The output shaft of an enclosed air clamp turns a link's thrust into torque on the arm. It swings 105° and holds 75 Nm when shut.

Measure from the shaft's axis and the head's midplane. Two 12 mm lined bushes sit from 7.5 to 13.5 mm on each side, their flanges facing inward; lip seals for 12 mm follow, from 14 to 17 mm. The arm fits over both ends on 9 mm squares, from 17.5 to 26 mm out, and its angle is read there against a scale.

The link is 9.9 mm thick, with an eye of 6.5 mm outer radius that holds a bush of 8 mm bore, 10 mm long. It hangs on a 7.97 mm pin, 16 mm long, whose axis is 18 mm from the shaft's and which must be held fast. The head's front wall is 7 mm before the shaft's axis from 8.5 mm up, and 12.8 mm before it at the axis's own height. When shut, a set screw touches the crank 12.5 mm up, 5.5 mm off the midplane. The room inside is 17 mm wide. Build rate: 1,500 a year.

Turning torque of 75 Nm at an 18 mm crank means 4.2 kN at the pin, with little width to carry it. I make shaft and crank one piece, so no joint between them can slip. Machined from bar, most of the steel would become chips; an investment casting in 42CrMo4 comes close to shape. It is then turned, milled, hardened to 48 HRC and ground.

The crank is 14 mm wide with a 10.2 mm slot for the link, which leaves two cheeks of 1.9 mm. Each is 13 mm deep in the direction of the load: 2,085 N x 9.5 mm on 53 mm³ is about 370 MPa, well within hardened steel. The pin is pressed into both.

The journals are 11.98 mm. A 14 mm hub runs against the bush flanges with 0.1 mm of play a side. The squares have a 0.5 mm root fillet and an index groove in each end.

The model, in build123d:

```python
"""Shaft."""

from math import radians, tan
from typing import NamedTuple
from build123d import *

class Blind(NamedTuple):
    """A blind hole: tapped or reamed to d and depth, over a drilled core; lead is the chamfer at its mouth."""
    d: float
    depth: float
    core: float
    core_depth: float
    lead: float = 0.3
    pitch: float = 0
    point: float = 140

    @property
    def tip(self):
        return self.core_depth + self.core / 2 / tan(radians(self.point / 2))


WIDTH = 34  # of the head, along the shaft
HALF = WIDTH / 2
LEAD = 0.4  # chamfer at the ends of the journals and squares
TICK_W = 0.5
TICK_DEPTH = 0.22
CRANK = 18
JOURNAL_D, JOURNAL_END = 11.98, HALF + 0.5
SQUARE, SQUARE_LENGTH, SQUARE_CORNERS, SQUARE_ROOT = 9, 8.5, 11.6, 0.5
SHAFT_END = JOURNAL_END + SQUARE_LENGTH
CENTRE_HOLE = Blind(1.5, 0, 1.5, 2.5, 0.65)
CHEEK, SLOT, SLOT_R = 7, 5.1, 0.5  # outer and inner faces of the crank's cheeks, and the radius at their roots
CHEEK_LEAD = 0.3  # of the pin bores
CRANK_R, CRANK_SLOT_Z = 6.5, 8.5
COLLAR_D, COLLAR_Y = 14, 7.4  # the hub; its ends run on the bushes' flanges
KNEE_BUSH = (8, 10, 10)  # ISO 3547; 17 MPa at 25 Nm, 52 MPa at 75 Nm
KNEE_PIN = (KNEE_BUSH[0] - 0.03, 16)  # e7, for the bush as pressed in
KNEE_HOLE = KNEE_PIN[0] - 0.02


def outline(corners):
    """A flat face through corners (x, y) or (x, y, radius)."""
    face = Face(Wire.make_polygon([c[:2] for c in corners]))
    for x, y, r in (c for c in corners if len(c) == 3):
        face = face.fillet_2d(r, [min(face.vertices(), key=lambda v: (v.X - x) ** 2 + (v.Y - y) ** 2)])
    return face if face.normal_at().Z > 0 else -face


def turned(profile):
    """A solid about Z from its half section, corners (radius, z)."""
    return Solid.revolve(Plane.XZ * outline(profile), 360, Axis.Z)


def drilled(hole):
    """What a blind hole takes away, mouth on z = 0."""
    r, core = hole.d / 2, hole.core / 2
    steps = [(r, -hole.depth), (core, -hole.depth)] if r > core else []
    mouth = [(r + hole.lead, 0), (r, -hole.lead)] if hole.lead else [(r, 0)]
    return turned([(0, 0), *mouth, *steps, (core, -hole.core_depth), (0, -hole.tip)])


def lead_in(d, size=LEAD):
    """The chamfer at the mouth of a bore, mouth on z = 0."""
    return turned([(0, 0), (d / 2 + size, 0), (d / 2, -size), (0, -size)])


def facing(at, way):
    return Plane(origin=at, z_dir=way).location


def crank_outline():
    with BuildSketch(Plane.XZ) as crank:
        with Locations((0, CRANK / 2)):
            SlotCenterToCenter(CRANK, 2 * CRANK_R, rotation=90)
    return crank.sketch


journal, end = JOURNAL_D / 2, SQUARE_CORNERS / 2
with BuildPart() as part:
    extrude(crank_outline(), CHEEK, both=True)
    with BuildSketch(Plane.YZ):
        with Locations((0, CRANK_SLOT_Z)):
            RectangleRounded(2 * SLOT, CRANK + CRANK_R, SLOT_R, align=(Align.CENTER, Align.MIN))
    extrude(amount=CRANK_R, both=True, mode=Mode.SUBTRACT)
    with Locations(facing((0, 0, CRANK), (0, 1, 0))):
        Hole(KNEE_HOLE / 2)
    for way in (-1, 1):
        side = Plane((0, 0, 0), (1, 0, 0), (0, way, 0))
        with Locations(side):
            add(turned([(0, 0), (COLLAR_D / 2, 0), (COLLAR_D / 2, COLLAR_Y), (journal, COLLAR_Y), (journal, JOURNAL_END - LEAD),
                        (end, JOURNAL_END), (end, SHAFT_END), (0, SHAFT_END)]))
        with BuildSketch(side.offset(JOURNAL_END)):
            Circle(COLLAR_D)
            Rectangle(SQUARE, SQUARE, mode=Mode.SUBTRACT)
        flats = extrude(amount=SQUARE_LENGTH, mode=Mode.PRIVATE)
        root = [e for e in flats.edges().filter_by(GeomType.LINE) if abs(abs(e.center().Y) - JOURNAL_END) < 0.01]
        add(flats.fillet(SQUARE_ROOT, root), mode=Mode.SUBTRACT)
        chamfer(part.faces().sort_by(Axis((0, 0, 0), (0, way, 0)))[-1].edges(), LEAD)
        with Locations(side.offset(SHAFT_END)):
            add(drilled(CENTRE_HOLE), mode=Mode.SUBTRACT)
        with BuildSketch(Plane((0, way * SHAFT_END, SQUARE / 2), (0, 0, 1), (0, way, 0))):  # the index that reads the scale
            SlotCenterToCenter(SQUARE, TICK_W)
        extrude(amount=-TICK_DEPTH, taper=45, mode=Mode.SUBTRACT)
    with Locations(facing((0, -CHEEK, CRANK), (0, -1, 0))):
        add(lead_in(KNEE_HOLE, CHEEK_LEAD), mode=Mode.SUBTRACT)

result = part.part
```
